The camera lift on our pipe crawler has a slipping clutch on its shaft, so that a knock can't strip the worm wheel. You're designing the pressure plate between the wheel and its springs.

Datum: the end face of the wheel's boss, 29 mm in diameter. Through it runs an 18 mm sleeve with two flats 16 mm apart, which start 0.5 mm before the datum. An M18 thread begins 4.5 mm beyond it. Two nested disc springs, 35.5 mm outside, press on the plate's far side with their outer edge, 8.8 kN in all.

The worm, 20 mm in diameter, crosses 25 mm from the shaft's axis, its own axis 8 mm behind the datum. Keep clear of it.

The clutch slips at 18 N m, half of it through this plate, which must slide along the sleeve but not turn on it. It runs in grease in a sealed housing. Quantity: 120 a year.

The springs press at a radius of about 17.5 mm, but the boss supports the plate only out to 14.5 mm, so the rim is bent over a 3 mm overhang. The boss can only push, not hold the plate flat, so the whole ring dishes: 8.8 kN x 3 mm / 2π puts a moment of 4.2 N m on its section, which is 8.85 mm wide from hole to rim. At 4 mm thick that bends the plate to about 180 MPa on average and 255 MPa at the hole's edge, below the yield of plain C45, about 340 MPa; at 2 mm it would be four times as much, far past it.

The outside is 36 mm. That covers the springs' edge and leaves 0.6 mm to the worm.

The hole copies the sleeve, round with two flats, and is 0.3 mm larger so that the plate slides freely as cut. The flats carry 9 N m at a mean pressure near 100 MPa once their corners have bedded in. They keep the slip between plate and wheel, away from springs and nut.

It is laser-cut from bright C45 strip, whose surface serves as the friction face without machining.

CAD program (build123d, mm):

```python
"""Clutch plate."""

from build123d import *

CLUTCH_M = 18
CLUTCH_AF = 16
CLUTCH_PLATE_T = 4
DISC_SPRING = (18.3, 35.5, 2)


def oblong(u0, u1, v0, v1, r=0):
    with BuildSketch() as sketch:
        with Locations(((u0 + u1) / 2, (v0 + v1) / 2)):
            RectangleRounded(u1 - u0, v1 - v0, r) if r else Rectangle(u1 - u0, v1 - v0)
    return sketch.sketch


def plate(w, h, r=0):
    return oblong(-w / 2, w / 2, -h / 2, h / 2, r)


def discs(d, *spots):
    with BuildSketch() as sketch:
        with Locations(*(spots or [(0, 0)])):
            Circle(d / 2)
    return sketch.sketch


def pad(sketch, axis, a, b, mode=Mode.ADD):
    """The sketch extruded along an axis from a to b."""
    a, b = sorted((a, b))
    plane = {"X": Plane.YZ.offset(a), "Y": Plane.XZ.offset(-b), "Z": Plane.XY.offset(a)}[axis]
    extrude(plane * sketch, amount=b - a, dir=plane.z_dir, mode=mode)


d = DISC_SPRING[1] + 0.5
shaft = CLUTCH_M
flats = CLUTCH_AF
thick = CLUTCH_PLATE_T
play = 0.3

with BuildPart() as disc:
    pad(discs(d) - (discs(shaft + play) & plate(d, flats + play)), "Z", 0, thick)

result = disc.part
```
